- A robot joint is driven on one side. This part is the plain pivot on the other side. 45,000 a year.
- Datum: the fixed seat's face, z = 0. The seat has a recess 4.9 mm across and 0.9 mm deep, and a central pilot hole for a 2.6 mm thread-forming screw with a 4.9 mm head, 2.2 mm high.
- The moving cheek is glass-filled nylon, with an 8 mm hole from z = 0.25 to 1.9, in places only to 1.65. Above lies a 10.1 mm recess, up to its outer face at z = 3.2.
- Nothing may stand above that outer face.
- Radial load: 20 N when the robot stands on one leg.
- The cheek swings to and fro at up to 360° a second, indoors, without regular greasing.

The cheek must turn freely while the screw is tight, so the screw clamps the bush alone. I mould it in acetal, which slides well on nylon without regular grease.

The bearing is 7.75 mm across, 0.25 mm smaller than the hole. Its foot has a 0.3 mm chamfer, so contact is 1.35 mm long at the shortest place. There 20 N gives 20 / (7.75 x 1.35) = 1.9 MPa, a light load for acetal.

A 9.8 mm flange, 1 mm thick, keeps the cheek on. Its underside is at z = 2.2, so the cheek has 0.3 mm free below it, and its top is flush at 3.2.

A 4.8 mm spigot, 0.8 mm long, centres the bush in the seat; the screw then carries no side load. The head sits in a 5.2 mm counterbore at z = 0.8, with 1.6 mm of acetal beneath it and its top below the flange's outer face.

The part in build123d (millimetres):

```python
"""Idler bush. Stands on the fixed seat, opposite the joint's driven side; the moving cheek turns on it, under its flange."""

from build123d import *

LEAD_IN = 0.3
CUT = Mode.SUBTRACT
CENTRE_D = 8
BIG_CLEAR_D = 2.8
IDLER_FACE = -17.3
SPIGOT_D, SPIGOT_H = 4.8, 0.8  # locates the idler bush


def bore(points, d, z0, z1, taper=0, on=Plane.XY):
    """Cuts round holes in the part being built, from z0 to z1 above a plane."""
    post(points, d, z0, z1, taper, on, CUT)


def post(points, d, z0, z1, taper=0, on=Plane.XY, mode=Mode.ADD):
    """Adds round bosses to the part being built, d across at z0."""
    with BuildSketch(on.offset(z0)) as rounds:
        with Locations(*points):
            Circle(d / 2)
    extrude(rounds.sketch, z1 - z0, taper=taper, mode=mode)


FORK_OUT = 20.5
BUSH_FLANGE_D, BUSH_FLANGE_T, BUSH_SEAT = 9.8, 1, 0.8

top = FORK_OUT + IDLER_FACE
with BuildPart() as bush:
    post([(0, 0)], CENTRE_D - 0.25, top - BUSH_FLANGE_T, 0)
    post([(0, 0)], BUSH_FLANGE_D, top - BUSH_FLANGE_T, top)
    chamfer(bush.faces().sort_by(Axis.Z)[0].edges(), LEAD_IN)
    post([(0, 0)], SPIGOT_D, 0, -SPIGOT_H)
    bore([(0, 0)], BIG_CLEAR_D, -SPIGOT_H, top)
    bore([(0, 0)], 5.2, BUSH_SEAT, top)

result = bush.part
```
